Two braided cable bundles, 17 and 14 mm thick, run up through a robot's hollow steel axle and twist by half a turn each way, thousands of times a day. They need a smooth lining. Measure down from the axle's upper end, which is 70 mm across, bevelled to 65.7 mm at its face. The bore is 54 mm and 193 mm long. Below it the cables pass a hole in the iron base, at least 57 mm wide, down to 227 mm. There the heads of twelve screws stand 12 mm further down, on a 110 mm circle, and the bundles turn off sideways beneath them. At the top the bundles lead to a clamp about 90 mm up, slightly off the axis. The lining must not turn or drop out, and has no load but rubbing. Order quantity: 400 a year.

Acetal slides well against braid and needs no grease, so the liner is turned from acetal tube.

It is 54.08 mm across for a 54 mm bore. That press fit alone won't keep it from turning: on this diameter acetal shrinks about 0.005 mm per degree more than steel, so 15 degrees of cooling use up the 0.08 mm, and creep loosens it sooner. So its collar has a notch 3.2 mm wide, milled through its full thickness from the edge to 28 mm from the axis. The notch fits over a 3 mm pin that stands 4 mm out of the axle's end face, 30 mm from the axis, with 0.1 mm of play on each side and 0.5 mm behind the pin. The axle's designer is asked for this pin. It is 10 mm long and glued into a hole 6 mm deep, which is drilled before the axle is hardened. A pressed pin could crack the hardened steel beside the hole, which is only about 1 mm thick. A 62 mm collar, 5 mm thick, rests on the axle's upper end and stops it from dropping.

The bore is 44 mm. Side by side the bundles take 31 mm, so they have room to wind round each other. The wall is 5 mm.

At 241 mm below the axle's end, the liner finishes 2 mm beyond the screw heads, so the cables turn off over plastic and not over the edge of the iron.

Both mouths flare at 25° over 7 mm, because that is where the bundles bend and rub.

The model, in FreeCAD:

```python
"""Cable liner. z points up, and the axle's upper end lies at z = 227."""

import math
import FreeCAD as App
import Part
from FreeCAD import Vector

LEAD = 0.5  # lead-in chamfer
PRESS = 0.04
AXLE_SEAT_Z = 112
TRAIN_1_Z = 112
HUB_TOP = 227
HUB_BORE = 54


def slope(angle):
    return math.tan(math.radians(angle))


start = AXLE_SEAT_Z - TRAIN_1_Z - 14
end = HUB_TOP + 5
hub_r = HUB_BORE / 2 + PRESS
collar_r = 62 / 2
bore_r = 44 / 2
flare = 7
flare_r = bore_r + flare * slope(25)

# The (radius, level) corners of the section, up the outside and down the inside
corners = [
    (hub_r - LEAD, start),
    (hub_r, start + LEAD),
    (hub_r, HUB_TOP),
    (collar_r - LEAD, HUB_TOP),
    (collar_r, HUB_TOP + LEAD),
    (collar_r, end - LEAD),
    (collar_r - LEAD, end),
    (flare_r, end),
    (bore_r, end - flare),
    (bore_r, start + flare),
    (flare_r, start),
]
section = Part.Face(Part.makePolygon([Vector(r, 0, z) for r, z in corners + corners[:1]]))
part = section.revolve(Vector(0, 0, 0), Vector(0, 0, 1), 360)

# The notch in the collar fits over a 3 mm pin in the axle's end face, 30 from the axis, which keeps the liner from turning
notch_x, notch_end, notch_r = 29.6, 33, 1.6
floor, top = HUB_TOP - 1, HUB_TOP + 6
a = Vector(notch_end, -notch_r, floor)
b = Vector(notch_x, -notch_r, floor)
c = Vector(notch_x, notch_r, floor)
d = Vector(notch_end, notch_r, floor)
outline = Part.Wire([
    Part.LineSegment(a, b).toShape(),
    Part.Arc(b, Vector(notch_x - notch_r, 0, floor), c).toShape(),
    Part.LineSegment(c, d).toShape(),
    Part.LineSegment(d, a).toShape(),
])
pin_notch = Part.Face(outline).extrude(Vector(0, 0, top - floor))

result = part.cut(pin_notch)
Part.show(result)
```
